Dripping water must not enter a hand-held sensor round its power button, which moves 0.25 mm against a 3 N switch. Depths count from the middle of the sensor's face. The button is a clear pin, 5.4 mm across, with its top 0.3 mm deep and an 8 mm flange whose upper side lies 4.1 mm deep. It comes out through a 9 mm hole in the cover. On the cover's inside, two concentric rings form a groove 1.5 mm wide, on a mean diameter of 16.3 mm; its mouth is 3.4 mm deep and it runs about 1.1 mm toward the face. The part closes the gap between pin and cover, carries the pin and stays in place without adhesive. It must add little to the switch's force. 800 a year.

One ring of silicone can grip, flex and seal, and it stays soft enough not to mask the switch. It is pressed in a shut mould.

The hub has a 4.8 mm bore that is stretched over the 5.4 mm pin, so it grips without adhesive. Outside it measures 8.4 mm as moulded, but silicone keeps its volume, so on the pin it swells to about 8.8 mm and leaves only about 0.1 mm all round in the cover's hole. A hub slightly too large or off centre would rub there and add to the switch's force. Before the part is made, the hub's outside must come down to 8 mm; it then measures 8.4 mm on the pin and leaves 0.3 mm. It ends level with the pin's top. Its underside rests on the pin's flange.

The rim is 1.9 mm wide for a 1.5 mm groove, so it is squeezed by a fifth; this seals it and holds it. It enters the groove by 1 mm, helped by a 0.3 mm chamfer.

Between hub and rim lies a web 0.6 mm thick and 3 mm wide. It only has to bend by the 0.25 mm of travel, and it also takes up small differences in the button's height.

The part in build123d (millimetres):

```python
"""Button seal. A hub that grips the key (the clear pin), a web that lets it move, and a rim that seals in the cover's groove.

Z = 0 is the seal's underside, on the key's flange, 4.1 below the middle of the sensor's face; Z points out to the face.
The heights from which this is worked out count from the sensor's back, 21 below the face.
"""

from build123d import *

SENSOR_H = 21
DECK_Z = 5  # where the stack of parts under the button starts, from the sensor's back
CARRIER_T = 1
CARRIER_TOP = DECK_Z + CARRIER_T
CELL_T = 5.5
TAPE_T = 0.5
CELL_SWELL = 1
CELL_Z = CARRIER_TOP + TAPE_T
BOARD_T = 1
BOARD_Z = CELL_Z + CELL_T + CELL_SWELL
BOARD_TOP = BOARD_Z + BOARD_T
BUTTON_D, BUTTON_PLAY, KEY_D = 9, 0.3, 5.4
KEY_SUNK = 0.3  # so that a sleeve or the forearm does not work it
KEY_FLANGE_T = 1
SEAL_WEB, SEAL_STRETCH = 0.6, 0.3  # the web takes up the stack's tolerance; the hub is stretched over the key
SEAL_RIM_R, SEAL_RIM_W, SEAL_RIM_H, SEAL_LEAD = 8.15, 1.9, 1.7, 0.3
SWITCH_H = 1.4
PLUNGER_H = 0.5
KEY_Z = BOARD_TOP + SWITCH_H + PLUNGER_H
SEAL_Z = KEY_Z + KEY_FLANGE_T


def edges_at(part, z):
    return part.edges().filter_by(lambda edge: all(abs((edge @ k).Z - z) < 1e-4 for k in (0, 0.4, 1)))


bore, hub, top = KEY_D / 2 - SEAL_STRETCH, BUTTON_D / 2 - BUTTON_PLAY, SENSOR_H - KEY_SUNK - SEAL_Z
inner, outer = SEAL_RIM_R - SEAL_RIM_W / 2, SEAL_RIM_R + SEAL_RIM_W / 2
with BuildPart() as part:
    with BuildSketch(Plane.XZ):
        Polygon((bore, 0), (outer, 0), (outer, SEAL_RIM_H), (inner, SEAL_RIM_H), (inner, SEAL_WEB), (hub, SEAL_WEB), (hub, top), (bore, top), align=None)
    revolve(axis=Axis.Z)
    chamfer(edges_at(part, SEAL_RIM_H), SEAL_LEAD)

result = part.part
```
